Design the hand lever of a brake. It turns about the shaft's axis from drive (0°) 16° clockwise to freewheel, and 4° the other way.

Heights run from its underside in drive; angles from +X, arm at 270°. Three 5.5 mm balls at radius 15, at 22°, 142° and 262°, reach up to 0.85 mm. On them it must rise 0.6 mm against 35 N, then 0.15 mm against 260 N, and stay there. An M4 countersunk screw, head 8.96 mm, clamps it to a nut on the axis.

A fixed 3 mm pin, radius 25.5 at 264°, ends the swing. A switch plunger that moves along Y, with its tip at (−0.75, 15.1), must be free in drive and pressed 0.5 to 1 mm from about 4° on.

An M4 knob goes beyond radius 40; the limit is 70. Hand force: 60 N, 150 N at the stops. Occasional knocks: 100 N axially. Damp air; 30,000 a year.

Balls under 260 N need a hard surface, and the outline is flat, so the lever is blanked from 2.5 mm 16MnCr5. Its tracks are milled, then it is case hardened and zinc plated.

Each track is a round 6 mm groove. It climbs 0.6 mm in 7.5° (a 17° slope) while the load is light, then 0.15 mm in 4.5° (7°) under full load. From 12° it runs level, so friction holds freewheel. At its deepest, 0.85 mm, it leaves 1.65 mm of plate.

A curved slot 3.6 mm wide takes the pin. Beside it about 7.2 mm of metal remains, and a knock gives 100 × 30/(7.2 × 2.5²/6) = 400 MPa: acceptable now and then, not endlessly.

The rear rim has a shallow notch that clears the plunger in drive. Past it, the rim presses the plunger about 0.9 mm in freewheel.

The arm is 11.5 mm wide and reaches 60.5 mm. Holes at 45.5 and 55.5 mm offer two leverages.

The model, in FreeCAD:

```python
"""Lever."""

import FreeCAD as App
import Part
from FreeCAD import Vector
from math import acos, atan2, cos, degrees, hypot, radians, sin, tan

CORNER_R = 1.5
SPACER_R = 25.5
LEVER_R = 20
LEVER_T = 2.5
LEVER_EDGE = 0.4
CAM_R, CAM_SLOPE, CAM_CORNER = 15.9, 13, 5  # the rear edge holds the switch open from 4 degrees on
VEE_Y, VEE_SLOPE, VEE_R, CREST_R = 14.3, 25, 3, 2  # its shallow notch clears the plunger in drive
ARM_W, ARM_ROOT, ARM_TIP, ROOT_R = 11.5, 33, 60.5, 4
ARM_HOLE, ARM_HOLES = 4.3, (45.5, 55.5)
PIVOT_HOLE, PIVOT_SINK = 5.3, 9
SWING, OVERRUN = 16, 4  # from drive to freewheel, and past drive
SLOT_W, PIN_R = 3.6, SPACER_R  # the slot's width, and the radius at which the stop pin stands
PIN_D = 3
END_PLAY, RELEASE = 0.6, 0.15  # the lever's rise against 35 N, then against 260 N
LIFT = END_PLAY + RELEASE
BALL_R = 15
BALL_ANGLES = [270 - SWING / 2 + k * 120 for k in range(3)]
TRACK_D, LAND_DEPTH, PICK_UP, LAND_START, RUN_OUT = 6, 0.1, 7.5, 12, 1
RAMP = [(-SWING - RUN_OUT, LIFT), (-LAND_START, LIFT), (-PICK_UP, END_PLAY), (0, 0), (OVERRUN + RUN_OUT, 0)]  # the lever's angle and lift


def polar(r, angle, z=0):
    return Vector(r * cos(radians(angle)), r * sin(radians(angle)), z)


TRACK = [polar(BALL_R, -angle, LAND_DEPTH + LIFT - lift - TRACK_D / 2) for angle, lift in RAMP]  # the middle of the round groove


def lever_plate():
    tangent = degrees(atan2(-ARM_ROOT, ARM_W / 2) + acos(LEVER_R / hypot(ARM_ROOT, ARM_W / 2)))
    flank = polar(LEVER_R, tangent)
    shoulder = polar(LEVER_R, 90 - CAM_SLOPE - degrees(acos(CAM_R / LEVER_R)))
    rise, fall = tan(radians(VEE_SLOPE)), tan(radians(CAM_SLOPE))
    crest_x = (CAM_R / cos(radians(CAM_SLOPE)) - VEE_Y) / (rise + fall)
    crest = Vector(crest_x, VEE_Y + rise * crest_x, 0)
    vee = Vector(0, VEE_Y, 0)
    root = Vector(ARM_W / 2, -ARM_ROOT, 0)
    tip = Vector(ARM_W / 2, -ARM_TIP, 0)

    def opposite(p):
        return Vector(-p.x, p.y, 0)

    outline = Part.Wire([
        Part.makePolygon([opposite(flank), opposite(root), opposite(tip), tip, root, flank]),
        Part.Arc(flank, Vector(LEVER_R, 0, 0), shoulder).toShape(),
        Part.makePolygon([shoulder, crest, vee, opposite(crest), opposite(shoulder)]),
        Part.Arc(opposite(shoulder), Vector(-LEVER_R, 0, 0), opposite(flank)).toShape(),
    ])
    plate = Part.Face(outline).extrude(Vector(0, 0, LEVER_T))
    for corner, radius in (vee, VEE_R), (crest, CREST_R), (shoulder, CAM_CORNER), (root, ROOT_R), (tip, CORNER_R):
        middle = corner + Vector(0, 0, LEVER_T / 2)
        edges = []
        for e in plate.Edges:
            c = e.CenterOfMass
            if Vector(abs(c.x), c.y, c.z).distanceToPoint(middle) < 1e-3:
                edges.append(e)
        plate = plate.makeFillet(radius, edges)
    top = max(plate.Faces, key=lambda f: f.CenterOfMass.z)
    return plate.makeFillet(LEVER_EDGE, top.Edges)


def lever_slot():
    arc = SWING + OVERRUN - degrees((SLOT_W - PIN_D) / PIN_R)
    start, end = 270 - arc / 2, 270 + arc / 2
    inner, outer = PIN_R - SLOT_W / 2, PIN_R + SLOT_W / 2
    start_cap = polar(PIN_R, start) + polar(SLOT_W / 2, start - 90)
    end_cap = polar(PIN_R, end) + polar(SLOT_W / 2, end + 90)
    outline = Part.Wire([
        Part.Arc(polar(inner, start), polar(inner, 270), polar(inner, end)).toShape(),
        Part.Arc(polar(inner, end), end_cap, polar(outer, end)).toShape(),
        Part.Arc(polar(outer, end), polar(outer, 270), polar(outer, start)).toShape(),
        Part.Arc(polar(outer, start), start_cap, polar(inner, start)).toShape(),
    ])
    return Part.Face(outline).extrude(Vector(0, 0, LEVER_T))


def ball_track():
    path = Part.makePolygon(TRACK)
    along = TRACK[1] - TRACK[0]
    profile = Part.Wire([Part.makeCircle(TRACK_D / 2, TRACK[0], along)])
    track = path.makePipeShell([profile], True, False, 1)  # solid, with mitred corners
    for end, inside in (TRACK[0], TRACK[1]), (TRACK[-1], TRACK[-2]):
        outward = end - inside
        track = track.fuse(Part.makeSphere(TRACK_D / 2, end, outward, 0, 90, 360))
    return track


track = ball_track()
lever = lever_plate().cut(lever_slot())
for r in ARM_HOLES:
    lever = lever.cut(Part.makeCylinder(ARM_HOLE / 2, LEVER_T, Vector(0, -r, 0)))
lever = lever.cut(Part.makeCylinder(PIVOT_HOLE / 2, LEVER_T))
lever = lever.cut(Part.makeCone(0, PIVOT_SINK / 2, PIVOT_SINK / 2, Vector(0, 0, LEVER_T - PIVOT_SINK / 2)))
for a in BALL_ANGLES:
    lever = lever.cut(track.rotated(Vector(0, 0, 0), Vector(0, 0, 1), a))

result = lever.removeSplitter()
Part.show(result)
```
